This part forms one side of a small car that displays a wristwatch indoors; 600 are needed a year, and one design must serve left or right. Measured back from the front axle and up from the table, it holds 5.9 mm bearing sleeves at 0 and 90, 23.5 up; lugs of 8 mm cross walls, 10 high, centred at 11.5 and 100.5, 22 up, with M3 screws 38 and 33.5 up; a 5 mm floor from 20 to 75, underside 20 up; grille ears 6 high, 2.3 deep in the nose edge at -9.3, 27 up; spoiler tabs 5 thick, 4.5 deep in the rear edge, rising 18° rearward, 1 below the corner at 102.6, 47.2 up; and an M4 trim screw at 65, 50 up. The bonnet lies 42 up, the tail plate stands at 104.5, the floor brings 50 N down, and sheets vary by 5 %.

Every interface lies in one plane, so a flat 5 mm acrylic plate, cut by laser, takes them all and gives the car its profile.

Each slot fits the thickest sheet plus 0.3 mm: 5.55 mm for floor and spoiler, 8.7 mm for the front cross wall. The rear cross wall has a notch that is open to the tail and 8.35 mm deep, so thicker sheet is sorted out for that wall. The nose notch is 3 mm deep, with chamfered mouths to lead the ears in.

The 6 mm sleeve seats are drilled in a jig after cutting, because opposite seats must line up. They and the tapped M4 hole are countersunk on both faces, so the same plate works on either side.

The lower edge is 8.7 mm above the table and rises 6 mm between the wheels. That leaves a strip 5.3 mm high under the floor slot, the weakest place under the floor's load. Taken as a simple beam, it sees 50 × 55/8 = 344 N·mm over 23 mm³, or 15 MPa. Acrylic breaks near 70 MPa.

The part in CadQuery (millimetres):

```python
"""Side plate."""

from math import cos, radians, sin, sqrt, tan
import cadquery as cq

wheelbase = 90
tyre_d = 47
axle_z = tyre_d / 2
thick = 5
bulkhead_t = 8
sheet_tol = 0.05  # of the thickness, for sheet over 3 mm; no thinner sheet goes into a slot
tab_play = 0.3
tab_lead, hole_lead = 0.5, 0.3
m3_clear = 3.4
m4 = 4
nose_s, tail_s = -9.3, 104.5
bottom_z, nose_z, waist_z = 8.7, 42, 35
dash_s, screen_s = 15.5, 34
screen_angle = 54
roof_s, roof_z, roof_r = 66.5, 40.5, 30
deck_angle = 10
seat_s, seat_z = 102.6, 47.2  # top of the slope that carries the spoiler
spoiler_angle = 18
notch_from_s, notch_to_s, notch_h, notch_angle = 37.5, 63, 6, 40
corner_r, peak_r = 1.2, 3
spacer_seat_d = 6
front_screw_z, rear_screw_z = 38, 33.5
front_screw_s, rear_screw_s = dash_s - bulkhead_t / 2, tail_s - bulkhead_t / 2
disc_s, disc_z = 65, 50
floor_z = 20
floor_tab_s, floor_end_s = 20, 75  # the floor is let into the plate over this whole length
lug_z, lug_h = 22, 10
grille_z = 27
ear_h = 6
ear_notch_l = 3
spoiler_drop = 1  # its top lies this far down the slope
spoiler_tab_l = 4.5


def run(rise, angle):
    """The level length of a slope."""
    return rise / tan(radians(angle))


def slot(sheet):
    """The width of a slot that takes any sheet of this nominal thickness."""
    return sheet * (1 + sheet_tol) + tab_play


def on_roof(point, angle, leaving=False):
    """Where a line from a point at an angle enters, or leaves, the circle of the roof."""
    x, y = point
    way_x, way_y = cos(radians(angle)), sin(radians(angle))
    dx, dy = roof_s - x, roof_z - y
    along = dx * way_x + dy * way_y
    half_chord = sqrt(roof_r**2 - dx**2 - dy**2 + along**2)
    length = along + half_chord if leaving else along - half_chord
    return (x + way_x * length, y + way_y * length)


def flank():
    """The plate with the outline of the car's side."""
    peak = on_roof((screen_s, waist_z), screen_angle, leaving=True)
    deck = on_roof((seat_s, seat_z), 180 - deck_angle)
    seat_foot = (tail_s, seat_z - run(tail_s - seat_s, spoiler_angle))
    ramp = run(notch_h, notch_angle)
    notch = [(notch_to_s, bottom_z + notch_h), (notch_from_s, bottom_z + notch_h)]
    waist = [(dash_s + run(nose_z - waist_z, screen_angle), waist_z), (screen_s, waist_z)]
    body = (
        cq.Workplane("XY")
        .polyline([deck, (seat_s, seat_z), seat_foot, (tail_s, bottom_z), (notch_to_s + ramp, bottom_z), *notch,
                   (notch_from_s - ramp, bottom_z), (nose_s, bottom_z), (nose_s, nose_z), (dash_s, nose_z), *waist, peak])
        .threePointArc((roof_s, roof_z + roof_r), deck)
        .close()
        .extrude(thick)
    )
    corners = [
        body.edges("|Z").edges(cq.selectors.NearestToPointSelector((x, y, thick / 2))).val()
        for x, y in notch + waist
    ]
    body = body.newObject(corners).fillet(corner_r)
    return body.edges("|Z").edges(cq.selectors.NearestToPointSelector((*peak, thick / 2))).fillet(peak_r)


body_screws = [(front_screw_s, front_screw_z), (rear_screw_s, rear_screw_z)]
axles = [(0, axle_z), (wheelbase, axle_z)]

spoiler_slot = (
    cq.Workplane("XY")
    .transformed(rotate=(0, 0, spoiler_angle), offset=(seat_s, seat_z, 0))
    .moveTo(0, -spoiler_drop - slot(thick) / 2)
    .rect(2 * spoiler_tab_l, slot(thick))
    .extrude(thick)
)

plate = (
    flank()
    .faces(">Z").workplane(origin=(0, 0, 0))
    .moveTo((floor_tab_s + floor_end_s) / 2, floor_z + slot(thick) / 2)
    .rect(floor_end_s - floor_tab_s + tab_play, slot(thick))
    .cutThruAll()
    .pushPoints([(s, lug_z) for s, _ in body_screws])
    .rect(slot(bulkhead_t), lug_h + tab_play)
    .cutThruAll()
    .moveTo(nose_s, grille_z)
    .rect(2 * ear_notch_l, ear_h + tab_play)
    .cutThruAll()
    .cut(spoiler_slot)
)
plate = (
    plate.edges("|Z")
    .edges(cq.selectors.BoxSelector((nose_s - 1, grille_z - ear_h, 0), (nose_s + 1, grille_z + ear_h, thick)))
    .chamfer(tab_lead)
)

# the same plate serves on either side
plate = (
    plate.faces(">Z").workplane(origin=(0, 0, 0))
    .pushPoints(axles).hole(spacer_seat_d)
    .pushPoints([(disc_s, disc_z)]).hole(m4)
    .edges("%CIRCLE").filter(lambda e: e.IsClosed())
    .chamfer(hole_lead)
)

result = plate.faces(">Z").workplane(origin=(0, 0, 0)).pushPoints(body_screws).hole(m3_clear)
```
